- Hollow journal on the hub of a robot's upper arm, for the tilting joint's second bearing. Datum: the floor of the hub's seat; distances outward.
- Hub seat: 134 across, 7 deep, six M4 threads on a 123 circle.
- Bearing: bore 110, 16 wide, from 9.5 to 25.5. Its inner ring must not creep.
- A motor passes through the middle, 80 across its flats and 87 over its corners.
- A cable spool stands round the motor on a foot 103.6 across at height 7, with three M3 screws on a 98 circle.
- Eight strands, up to 6 thick, pass side by side into the hub at about 49 radius, from 240° to 290°.
- Load: 4 kN across the bearing.
- 1,500 each year, indoors.

Between the motor and the bearing there is little room, so the journal is a thin steel tube: 110 outside, 104 inside. C45 keeps a 3 mm wall stiff under a tight ring. The 4 kN acts 10.5 from the flange and bends the tube at under 2 MPa.

It is turned from tube. The journal is then ground 0.02 over the bearing's bore, so the inner ring stays put, and a shoulder of 114 sets its place.

The flange fills the 7 mm seat. Counterbores leave 2.8 under the M4 heads and sink them out of the bearing's way. Inside, a lip with an 89 bore carries the spool and clears the motor's corners by about 1. A curved notch, milled through the lip from 240° to 290°, lets the strands in beside the motor. Without it the lip would block them.

CAD program (FreeCAD, mm):

```python
"""J2 drum."""

import math
import FreeCAD as App
import Part
from FreeCAD import Vector

LEAD_IN = 0.5  # chamfer on bores, spigots and shaft ends
SLIP = 0.02  # a spigot is this much under its bore
SNUG = 0.02
CLEAR = {3: 3.4, 4: 4.5, 5: 5.5, 6: 6.6, 8: 9}
Z = Vector(0, 0, 1)

BEARING = {"6822": (110, 140, 16)}
J2_BEARING_Y = -43.5
HUB_HALF = 41
J2_DRUM = (134, 7, 104, 123, 114)  # flange diameter and thickness, bore, bolt circle, shoulder
J2_LIP, LIP_NOTCH = 89, (240, 290, 10)  # bore of the drum's lip; the way for the strands through it: from, to, width
DRUM_SEAT = 2.8


def polar(radius, angle, z=0):
    a = math.radians(angle)
    return Vector(radius * math.cos(a), radius * math.sin(a), z)


def ring(z, circle, count, start=None):
    """Points on a bolt circle; they straddle the x axis unless start says otherwise."""
    first = 180 / count if start is None else start
    return [polar(circle / 2, first + k * 360 / count, z) for k in range(count)]


def section(profile):
    """A profile (radius, z) or (radius, z, chamfer) as a face in the x-z plane."""
    points = chamfered(profile)
    return Part.Face(Part.makePolygon(points + points[:1]))


def chamfered(profile):
    points, out = [Vector(c[0], 0, c[1]) for c in profile], []
    for k, c in enumerate(profile):
        if len(c) > 2:
            for p in (points[k - 1], points[(k + 1) % len(points)]):
                way = p - points[k]
                out.append(points[k] + way * (c[2] / way.Length))
        else:
            out.append(points[k])
    return out


def drum_turning():
    """A hollow journal for the joint's second bearing, which is tight on it. The cables run through it."""
    flange, thick, bore, _, shoulder = J2_DRUM
    seat, _, wide = BEARING["6822"]
    gap = -J2_BEARING_Y - HUB_HALF
    rim, journal = (flange - SLIP) / 2, (seat + SNUG) / 2
    step, top = thick + gap, thick + gap + wide
    outside = [(rim, 0, LEAD_IN), (rim, thick, LEAD_IN), (shoulder / 2, thick), (shoulder / 2, step),
               (journal, step), (journal, top, LEAD_IN)]
    inside = [(J2_LIP / 2, 0, 1), (J2_LIP / 2, thick, LEAD_IN), (bore / 2, thick), (bore / 2, top, 1)]
    return section(outside + inside[::-1]).revolve(Vector(0, 0, 0), Z, 360)


def drum_holes():
    thick, circle = J2_DRUM[1], J2_DRUM[3]
    cutters = []
    for p in ring(DRUM_SEAT, circle, 6):
        cutters.append(Part.makeCylinder(CLEAR[4] / 2, thick + 1, Vector(p.x, p.y, -0.5)))
        cutters.append(Part.makeCylinder(7.5 / 2, thick - DRUM_SEAT + 0.5, p))
    return cutters


def lip_notch():
    """The notch in the J2 drum's lip."""
    start, end, wide = LIP_NOTCH
    middle, r, low = (J2_DRUM[2] - wide) / 2 - 0.1, wide / 2, -0.5
    half = (start + end) / 2
    outer, inner = middle + r, middle - r
    edges = [
        Part.Arc(polar(outer, start, low), polar(outer, half, low), polar(outer, end, low)).toShape(),
        Part.Arc(polar(outer, end, low), polar(middle, end, low) + polar(r, end + 90), polar(inner, end, low)).toShape(),
        Part.Arc(polar(inner, end, low), polar(inner, half, low), polar(inner, start, low)).toShape(),
        Part.Arc(polar(inner, start, low), polar(middle, start, low) + polar(r, start - 90), polar(outer, start, low)).toShape(),
    ]
    return Part.Face(Part.Wire(edges)).extrude(Z * (J2_DRUM[1] + 1))


def spool_taps():
    return [Part.makeCylinder(3 / 2, J2_DRUM[1] + 1, p) for p in ring(-0.5, 98, 3, 90)]


drum = drum_turning()
for tool in drum_holes() + [lip_notch()] + spool_taps():
    drum = drum.cut(tool)

result = drum.removeSplitter()
Part.show(result)
```
